Each wheel of a small robot is driven straight from a gearmotor's shaft. This part joins the two and sets the wheel's place along the axle.

Distances are from the motor's face:

- Shaft: 4 mm across, 3.5 mm over a flat that runs 8 mm back from its end; the end is at 12.5 mm.
- Wheel: its inner face must sit at 12 mm. It has a 7.3 mm centre hole, 5.5 mm deep, and four 3.4 mm holes on a 12.7 mm circle.
- Heads of the motor's screws reach 4.65 mm; don't touch them.
- Rollers turn close by, so stay within 23 mm across.
- Peak torque 0.22 N m; wheel load about 4 N.
- The wheel must come off the shaft with a hex key and go back to the same place.

Six a year.

Wheel runout comes from this part, so bore, pilot and seat are turned, in 6061-T6. A mill then adds the threads.

The bore is blind, 6.5 mm deep from the back. The shaft's end bottoms in it, which puts the wheel's seat at 12 mm every time with nothing to measure. The flange is 6 mm thick and clears the motor's screw heads by 1.35 mm. At 19 mm across it stays inside the room for the rollers.

A 7 mm pilot, 5 mm long, centres the wheel. Four M3 threads on the 12.7 mm circle clamp it; at peak torque each carries 0.22/0.00635/4 = 8.7 N.

An M3 set screw bears on the shaft's flat from the rim, halfway along the flange. The four wheel threads are turned 45 degrees from it, which leaves 1.5 mm of metal between the holes.

The model, in FreeCAD:

```python
"""Hub. The flange's face that bears on the wheel lies on z = 0."""

import math
import FreeCAD as App
import Part
from FreeCAD import Vector

M3 = 3.0
HUB_D, HUB_T, HUB_PILOT_D, HUB_PILOT_L, HUB_CHAMFER = 19, 6, 7, 5, 0.3
HUB_BORE_L = 6.5  # the shaft's end bottoms in it, which sets the wheel's plane
HUB_CIRCLE_D = 12.7
HUB_SCREWS = 4
HUB_SCREW_ANGLE = -45
SHAFT_D = 4


def polar(r, bearing):
    return r * math.cos(math.radians(bearing)), r * math.sin(math.radians(bearing))


HUB_HOLES = [polar(HUB_CIRCLE_D / 2, HUB_SCREW_ANGLE + k * 360 / HUB_SCREWS) for k in range(HUB_SCREWS)]

bottom = Vector(0, 0, -HUB_T)
hub = Part.makeCylinder(HUB_D / 2, HUB_T, bottom)
hub = hub.fuse(Part.makeCylinder(HUB_PILOT_D / 2, HUB_PILOT_L)).removeSplitter()
hub = hub.cut(Part.makeCylinder(SHAFT_D / 2, HUB_BORE_L, bottom))

# both rims of the bottom face, the pilot's end and the flange's upper rim
rims = []
for e in hub.Edges:
    if isinstance(e.Curve, Part.Circle):
        z, r = e.Curve.Center.z, e.Curve.Radius
        at_end = abs(z + HUB_T) < 1e-4 or abs(z - HUB_PILOT_L) < 1e-4
        if at_end or (abs(z) < 1e-4 and abs(r - HUB_D / 2) < 1e-4):
            rims.append(e)
hub = hub.Solids[0].makeChamfer(HUB_CHAMFER, rims)

for x, y in HUB_HOLES:
    hub = hub.cut(Part.makeCylinder(M3 / 2, HUB_T, Vector(x, y, -HUB_T)))
hub = hub.cut(Part.makeCylinder(M3 / 2, HUB_D, Vector(0, 0, -HUB_T / 2), Vector(1, 0, 0)))

result = hub
Part.show(result)
```
